- A honeycomb roof panel, 700 mm wide, needs threads in its front edge, where thin skins hold no screw.
- Datum: middle of that edge, halfway between the skins; x along it, z up.
- The skins lie 18 mm apart and are bonded above and below.
- M6 screws enter from the front at z = 0: x = -85, 45, 175 and 305 for an antenna's brackets; x = -20, 110 and 240 for the front panel.
- Three more, for a radiator, enter at z = -3.8: x = -338, -205 and -150.
- They reach up to 11.4 mm into the edge.
- Worst pull at launch: about 200 N at each antenna bracket.
- It works in vacuum; the front panel and the radiator's frame cover its front face.
- One a year.

The edge wants a solid strip that replaces the honeycomb and bonds to both skins. Flat bar of 6061-T6, sawn to 700 mm, is already the right shape; only drilling, tapping and paint remain. The paint stays off the threads and off the top, bottom and back, which are bonded.

Its 18 mm height fills the gap between the skins. At 12 mm deep it takes the longest screw's 11.4 mm, and an M6 thread nearly two diameters long is far stronger than 200 N needs. Going deeper would only swap light core for metal.

All ten holes go straight through, so no tap has to stop short and chips fall out at the back. Seven lie on the centre line, with 6 mm of metal above and below. The radiator's three sit 3.8 mm lower, which leaves 2.2 mm under them. That is the bar's thinnest place, and the bonded skin backs it.

CAD program (CadQuery, mm):

```python
"""Roof earth bar. The origin is the bar's centre, 6 mm behind the brief's datum; the front face looks to -y."""

import cadquery as cq

ROOF_Z = 2180
SIDE_X = 350
CORE_T = 18
SKIN_T = 0.8
PANEL_T = CORE_T + 2 * SKIN_T
BAR = 12
RADIATOR_TOP_SCREWS = [(x, 2186) for x in (-338, -205, -150)]
ROOF_EDGE_X = (-20, 110, 240)  # the screws between the aircraft antenna's brackets
VANE_X = (-85, 45, 175, 305)


def edge_bar(long, threads):
    """It lies along x; the threads pass along y."""
    return (
        cq.Workplane("XY")
        .box(long, BAR, CORE_T)
        .faces("<Y")
        .workplane(origin=(0, 0, 0))
        .pushPoints([(x, 0) for x in threads])
        .hole(6)
    )


result = (
    edge_bar(2 * SIDE_X, VANE_X + ROOF_EDGE_X)
    .faces("<Y")
    .workplane(origin=(0, 0, 0))
    .pushPoints([(x, z - ROOF_Z - PANEL_T / 2) for x, z in RADIATOR_TOP_SCREWS])
    .hole(6)
)
```
